- Holds a bearing close to the chain sprocket of a long cross shaft, so that the chain can't bow the shaft.
- Datum: the shaft's axis.
- Bearing: 25 × 42 × 9, pressed in. It also holds the shaft endwise, since the bearings at the shaft's ends float. The chain pulls with up to 3.1 kN, away from the frame and 2 to 8 degrees upward.
- Frame: the upright face of a cross tie, 90 behind the axis, from 24 below it to 24 above. A foot plate sticks out 7 from that face, with its top 24 below the axis; a weld fills the corner.
- A sheet guard under the chain hangs on this part by two M5 screws, 37 and 69 behind the axis and 10 below it.
- Room: 31 in front of the axis; 16 in thickness, between a swinging arm and the floor's edge.
- 200 a year.

The chain pulls nearly straight away from the tie, so a flat plate in line with the pull does the job. It is laser-cut from 10 mm S355 and welded to the tie on edge.

Round the shaft its radius is 28 mm. That leaves 7 mm of steel round the bearing and 3 mm to the floor's edge. Toward the tie it narrows to 42 mm, and its lower corner stays 6 mm above the foot plate's top, clear of the weld. At 8 degrees the upward part of the pull is 0.43 kN; on a 90 mm lever it gives 13 MPa at the weld, and the straight pull adds 7 MPa. That pull runs 3 mm below the middle of the section and 1 mm to one side of it, which adds 3 and 4 MPa: 28 MPa in all at the lower corner.

The seat is 41.98 mm wide and 8.5 mm deep, with a 38 mm hole behind it that leaves a shoulder. It is bored before welding, and a mandrel through it then places the part. The guard's two M5 threads go right through.

The model, in CadQuery:

```python
"""Lane support. Reaches from the rear tie to the lane shaft, beside its sprocket.

x runs back toward the tie, y up, and z along the shaft, away from the sprocket. The shaft's axis is at x = 277, y = 48.
"""

import cadquery as cq

LANE_Z = 48
LANE_Y = 277
SUPPORT_BEARING, SUPPORT_T, SUPPORT_R = (25, 42, 9, 31.5), 10, 28  # 6905: takes the chain's pull, 3 kN at peak torque
SUPPORT_SEAT, SUPPORT_DEEP, SUPPORT_LIP = SUPPORT_BEARING[1] - 0.02, 8.5, 38  # its seat and shoulder
SHOE_SCREWS = [(314, 38), (346, 38)]
WELD_ROOM = 6  # from the foot plate's top to the lower corner, clear of the fillet weld
TIE_Y = 367
TIE_Z1 = 72
FOOT_Z0 = 12
FOOT_T = 12
FOOT_Z = FOOT_Z0 + FOOT_T
LEAD_IN = 0.6

low, high = LANE_Z - SUPPORT_R, LANE_Z + SUPPORT_R
support = (
    cq.Workplane("XY")
    .moveTo(LANE_Y, low)
    .lineTo(TIE_Y, FOOT_Z + WELD_ROOM)
    .lineTo(TIE_Y, TIE_Z1)
    .lineTo(LANE_Y, high)
    .threePointArc((LANE_Y - SUPPORT_R, LANE_Z), (LANE_Y, low))
    .close()
    .extrude(SUPPORT_T)
)

# Bored before the support is welded in on a mandrel. The shaft spans the 0.2 that this may miss by with about 80 N.
support = (
    support.faces(">Z")
    .workplane(origin=(LANE_Y, LANE_Z, SUPPORT_T))
    .cboreHole(SUPPORT_LIP, SUPPORT_SEAT, SUPPORT_DEEP)
    .faces(">Z")
    .edges(cq.selectors.RadiusNthSelector(0))
    .chamfer(LEAD_IN)
)

support = (
    support.faces(">Z")
    .workplane(origin=(0, 0, SUPPORT_T))
    .pushPoints(SHOE_SCREWS)
    .hole(5)
)

result = support
```
